Background: this is the magnetic core round the rotor of a 24-pole generator. Radii are from the shaft axis, lengths from the core's middle.

- The rotor's magnets cover 140 mm of length; its outside turns at radius 128.95. Keep at least 1 mm of gap.
- 2.9 mWb a pole, 160 to 180 Hz.
- It holds 72 coil sides, 5° apart, each of 80 wires of 1.18 mm in a 0.3 mm liner. Wires go in from the bore, a few at a time.
- Outside is an aluminium shell with a 344 H7 bore and a wall of 18 mm under its fins, which outgrows the core by 0.004 mm a kelvin. It runs from -25 to 155 °C; 150 °C may be used for fitting.
- Three pairs of 8 mm dowels, 120° apart and at ±35 mm, reach in to radius 167. They take 1,100 N m when the shell is hot.
- 300 a year.

Alternating flux at 160 Hz calls for thin sheet: M270-35A, 0.35 mm thick, stamped and stacked to 140 mm. The bore is 260.3 mm, for a gap of 1.2 before the core is shrunk into its shell.

The teeth are 5.6 mm wide with parallel sides, so their flux density stays even and the slots widen outward to make room for copper. The slot mouths are 2.8 mm, wide enough to feed the wires in. Behind the slots 7.7 mm of yoke is left, which carries half a pole's flux.

The stack is held by weld seams in nine grooves in its back. They lie below the surface, so the outside can be ground. It is ground to 344.4 mm, 0.4 over the shell's bore. At 150 °C the shell still has 0.6 mm of play for fitting, and the grip lasts until the shell is at about 128 °C, with the core a little hotter.

The fit also closes the bore. 7.7 mm of steel yoke and 18 mm of aluminium wall are about equally stiff, so the core gives way by about half of the 0.4 mm, and the gap falls to 1.1 mm. At -25 °C the fit is 0.58 mm and the gap about 1.05. A bore of 260 mm would leave 0.95 and 0.9, and so miss the 1 mm of gap by up to 0.1. The magnets are 8 mm thick, so the extra 0.15 mm of gap costs under 2% of the flux.

Once the shell is above about 128 °C, the dowels hold. Their blind holes are some 6 mm deep, and the drill's point goes on past the yoke, so each stands behind a tooth, as do the weld grooves.

The model, in CadQuery:

```python
"""Stator core."""

from math import cos, radians, sin, tan
import cadquery as cq

LEAD_IN = 1
SEGMENTS = 3
RIBS = 9
RIB_PITCH = 360 / RIBS
TOP = 90
HOUSING_BORE = 344
CORE_BORE, CORE_LENGTH = 260.3, 140  # the shrink fit closes the bore by 0.2, and by 0.3 at -25 C
CORE_FIT = 0.4
PIN_D = 8
PIN_ANGLE = RIB_PITCH / 2
PIN_OFFSETS = (-CORE_LENGTH / 4, CORE_LENGTH / 4)
PIN_DRILL = 7.8
PIN_DRILLED = 6.2
PIN_REAMED = 5.7
CORE_WELDS, WELD_GROOVE_R, WELD_GROOVE_DEPTH, WELD_GROOVE_START = 9, 3, 1.5, 27.5
SLOTS = 72
SLOT_PITCH = 360 / SLOTS
TOOTH, SLOT_MOUTH = 5.6, 2.8
SLOT_LIP_R, SLOT_NECK_R, SLOT_ROUND_R = 131, 132, 160.3
FIRST_SLOT = 67.5


def drill_point(d):
    return d / 2 / tan(radians(59))


def slot_half_width(r):
    """The teeth have parallel sides, so the slots widen outward."""
    return r * tan(radians(SLOT_PITCH / 2)) - TOOTH / 2 / cos(radians(SLOT_PITCH / 2))


def slot_cutter():
    """A round-bottomed slot on +X, with its mouth open to the bore."""
    half_pitch = radians(SLOT_PITCH / 2)
    bottom = slot_half_width(SLOT_ROUND_R) * cos(half_pitch)
    flank_x = SLOT_ROUND_R - bottom * sin(half_pitch)
    flank_y = bottom * cos(half_pitch)
    mouth, neck = SLOT_MOUTH / 2, slot_half_width(SLOT_NECK_R)
    return (
        cq.Workplane(origin=(0, 0, -CORE_LENGTH / 2))
        .moveTo(flank_x, flank_y)
        .lineTo(SLOT_NECK_R, neck)
        .lineTo(SLOT_LIP_R, mouth)
        .lineTo(SLOT_LIP_R - 2, mouth)
        .lineTo(SLOT_LIP_R - 2, -mouth)
        .lineTo(SLOT_LIP_R, -mouth)
        .lineTo(SLOT_NECK_R, -neck)
        .lineTo(flank_x, -flank_y)
        .threePointArc((SLOT_ROUND_R + bottom, 0), (flank_x, flank_y))
        .close()
        .extrude(CORE_LENGTH)
    )


def lamination_stack(outside):
    slot = slot_cutter().val()
    slots = cq.Workplane().polarArray(0, 0, 360, SLOTS).eachpoint(lambda loc: slot.moved(loc))
    # The seams that hold the stack lie sunk in grooves, each behind a tooth
    grooves = (
        cq.Workplane(origin=(0, 0, -CORE_LENGTH / 2))
        .polarArray(HOUSING_BORE / 2 - WELD_GROOVE_DEPTH + WELD_GROOVE_R, WELD_GROOVE_START, 360, CORE_WELDS)
        .circle(WELD_GROOVE_R)
        .extrude(CORE_LENGTH)
    )
    return (
        cq.Workplane(origin=(0, 0, -CORE_LENGTH / 2))
        .circle(outside / 2)
        .circle(CORE_BORE / 2)
        .extrude(CORE_LENGTH)
        .cut(slots)
        .cut(grooves)
    )


# A dowel hole along X, its mouth at the origin
socket = (
    cq.Workplane()
    .polyline([(LEAD_IN, 0), (LEAD_IN, PIN_D / 2), (-PIN_REAMED, PIN_D / 2), (-PIN_REAMED, PIN_DRILL / 2),
               (-PIN_DRILLED, PIN_DRILL / 2), (-PIN_DRILLED - drill_point(PIN_DRILL), 0)])
    .close()
    .revolve(360, (0, 0, 0), (1, 0, 0))
    .val()
)

core = lamination_stack(HOUSING_BORE + CORE_FIT)
for z in PIN_OFFSETS:
    sockets = (
        cq.Workplane(origin=(0, 0, z))
        .polarArray((HOUSING_BORE + CORE_FIT) / 2, TOP + PIN_ANGLE - FIRST_SLOT, 360, SEGMENTS)
        .eachpoint(lambda loc: socket.moved(loc), useLocalCoordinates=True)
    )
    core = core.cut(sockets)

result = core
```
